Background: the foot of a reception robot is closed by two covers, right and left. This is the right one; 100 a year.

Datum: floor level under the middle of the wheel axle; x right, y rearward, z up.
- It closes the foot from near the floor up to z = 203. There a deck, 3 mm thick, backs it; the deck's edge lies at x = 233.7, y = −259.7 and y = 339.7, with 57.7 mm corners.
- In front, a 24 mm groove stays open between the covers. At the rear a battery drawer, 144 mm wide, comes out between them, behind a door 200 mm wide with M4 screws at x = 88, z = 72 and 162.
- Range sensors with 22 mm barrels: one in the side at y = 112, z = 120; one in the rear at x = 150, z = 120.
- A narrow sensor beam leaves through (206, 334, 130), 45° down and 30° outward from straight back.
- A foam bumper is stuck round it at z = 22 to 58, with a lead entering at y = −145; feet and trolleys knock against the cover.
- Four plastic blocks, bonded inside it at z = 30 to 50, hold it by M4 screws from under the base plate: in front at x = 88, in the side at y = −125 and 205, at the rear at x = 88.
- Air must get in at the front corner.
- Must be cheap to replace.

Skirts take the knocks and get replaced, and 100 a year does not pay for a mould. A strip of 4 mm ABS, cut flat on a router and bent hot over a form at two corners, needs only that form. A laser would char the edges and give off hydrogen cyanide.

Everything is therefore upright wall with no draft. The outside lies at x = 238 with 62 mm corners, leaving 0.3 mm to the deck, which backs the top edge when someone kicks it.

The strip starts at x = 12 for the groove, where its top corner is rounded to 28 mm. It ends at x = 76 at the rear, which leaves 152 mm for the 144 mm drawer and lets the door overlap by 24 mm.

All openings are cut before bending: two 22.3 mm sensor holes, the door's screw holes and a 6 mm hole for the bumper's lead. The beam gets a slot 20 mm high and about 11 wide in the rear corner. Its four corners are rounded to 2 mm, because a knock can start a crack in a square one. Air enters by a slit 5 mm high round the front corner, with rounded ends so that it does not start a crack.

CAD program (build123d, mm):

```python
"""Right skirt."""

import math
from build123d import *

def sin(angle):
    return math.sin(math.radians(angle))


def cos(angle):
    return math.cos(math.radians(angle))


def tan(angle):
    return math.tan(math.radians(angle))


def four(x, y, at=(0, 0)):
    return [(at[0] + i * x, at[1] + j * y) for j in (-1, 1) for i in (-1, 1)]


def aft(points):
    """The rear ones move back with the tail of the base."""
    return [(x, y + TAIL * (y > 0)) for x, y in points]


WAIST_Y = 274
PANEL_HOLE = 22.3
SIDE_SONAR_Y = 112
TAIL_SONAR_X = 150
LOW_SONAR_Z = 120
SKIRT_X, SKIRT_Y, SKIRT_R, SKIRT_T = 238, WAIST_Y - 10, 62, 4
SKIRT_Z0, SKIRT_Z1 = 20, 203
TAIL = 80  # the base runs on behind the jacket, so that the rear castors stand against a visitor who leans on the screen
SKIRT_REAR = SKIRT_Y + TAIL
GROOVE_X, LEG_R = 12, 28  # groove between the two legs of the base
SLIT_ARC, SLIT_H, SLIT_Z = 32, 5, 156
EDGE_Z = 40
EDGE_LEAD = -145
EDGE_HOLE = 6
DOCK_GAP = 76
DOCK_SCREWS = four(88, 45, (0, 117))
DECK_T = 3
DECK_Z = SKIRT_Z1 - DECK_T
CLIFF_OUT, CLIFF_DROP, CLIFF_DIP, CLIFF_TOE = 25, 35, 45, 30  # a cliff sensor's lens, from a corner's centre and under its deck; its beam, down and outward
CLIFF_ARC, CLIFF_WINDOW, CLIFF_ROUND = 10, 20, 2  # for the beam, in a rear corner; the slot's own corners are rounded
DOWN = (Align.CENTER, Align.CENTER, Align.MAX)
CLEAR = {3: 3.4, 4: 4.5, 5: 5.5, 6: 6.6}  # ISO 273 clearance holes


def bores(plane, points, diameter, depth):
    """Holes into the open part, from the plane against its normal."""
    with Locations(*[plane.location * Pos(*p, 1) for p in points]):
        Cylinder(diameter / 2, depth + 1, align=DOWN, mode=Mode.SUBTRACT)


def bent_section(points, t, radius):
    """A strip of thickness t along a centre line, with that inside radius at each corner."""
    line = [Vector(*p) for p in points]
    ways = [(b - a).normalized() for a, b in zip(line, line[1:])]
    flanks = []
    for side in (1, -1):
        left = [Vector(-w.Y, w.X) * side * t / 2 for w in ways]
        at, edges = line[0] + left[0], []
        for k in range(1, len(line) - 1):
            a, b = ways[k - 1], ways[k]
            back = (radius + t / 2) * tan(a.get_angle(b) / 2)
            start, end = line[k] - a * back + left[k - 1], line[k] + b * back + left[k]
            edges += [Edge.make_line(at, start), Edge.make_tangent_arc(start, a, end)]
            at = end
        flanks.append((line[0] + left[0], line[-1] + left[-1], [*edges, Edge.make_line(at, line[-1] + left[-1])]))
    (a0, a1, one), (b0, b1, other) = flanks
    face = Face(Wire([*one, Edge.make_line(a1, b1), *other, Edge.make_line(b0, a0)]))
    return face if face.normal_at().Z > 0 else -face


def facing(y, z=0):
    """A plane that looks forward: x to the right, y up."""
    return Plane((0, y, z), (1, 0, 0), (0, -1, 0))


def corner_slot(centre, bearing, arc, height):
    """Cuts a slot round a corner of the open skirt, its middle so many degrees from straight ahead; returns the planes at its ends."""
    ends = [Plane(centre, (0, 0, 1), (sin(bearing + side * arc / 2), -cos(bearing + side * arc / 2), 0)) for side in (-1, 1)]
    with BuildSketch(Plane(centre, ends[0].z_dir, ends[0].y_dir)) as section:
        with Locations((SKIRT_R, 0)):
            Rectangle(4 * SKIRT_T, height)
    revolve(section.sketch, Axis(centre, (0, 0, 1)), arc, mode=Mode.SUBTRACT)
    return ends


CORNERS = aft(four(SKIRT_X - SKIRT_R, SKIRT_Y - SKIRT_R))  # centres of the skirts' corners

x, y = SKIRT_X - SKIRT_T / 2, SKIRT_Y - SKIRT_T / 2
beam_z = DECK_Z - CLIFF_DROP - (SKIRT_R - SKIRT_T / 2 - CLIFF_OUT) * tan(CLIFF_DIP)
with BuildPart() as skirt:
    with BuildSketch(Plane.XY.offset(SKIRT_Z0)):
        add(bent_section(aft([(GROOVE_X, -y), (x, -y), (x, y), (DOCK_GAP, y)]), SKIRT_T, SKIRT_R - SKIRT_T))
    extrude(amount=SKIRT_Z1 - SKIRT_Z0)
    fillet(skirt.edges().filter_by(Axis.Y).group_by(Axis.X)[0].sort_by(Axis.Z)[-1], LEG_R)
    bores(Plane.YZ.offset(SKIRT_X), [(SIDE_SONAR_Y, LOW_SONAR_Z)], PANEL_HOLE, 2 * SKIRT_T)
    bores(Plane.YZ.offset(SKIRT_X), [(EDGE_LEAD, EDGE_Z)], EDGE_HOLE, 2 * SKIRT_T)
    bores(facing(SKIRT_REAR - SKIRT_T), DOCK_SCREWS[1::2], CLEAR[4], SKIRT_T)
    bores(facing(SKIRT_REAR - SKIRT_T), [(TAIL_SONAR_X, LOW_SONAR_Z)], PANEL_HOLE, SKIRT_T)
    for end in corner_slot((*CORNERS[3], beam_z), 180 - CLIFF_TOE, CLIFF_ARC, CLIFF_WINDOW):  # a square corner could start a crack
        fillet(skirt.edges().filter_by(Axis(end.origin, end.z_dir)), CLIFF_ROUND)
    for end in corner_slot((*CORNERS[1], SLIT_Z), 45, SLIT_ARC, SLIT_H):  # air slit round the front corner
        bores(end.offset(SKIRT_R), [(0, 0)], SLIT_H + 0.4, 2 * SKIRT_T)

result = skirt.part
```
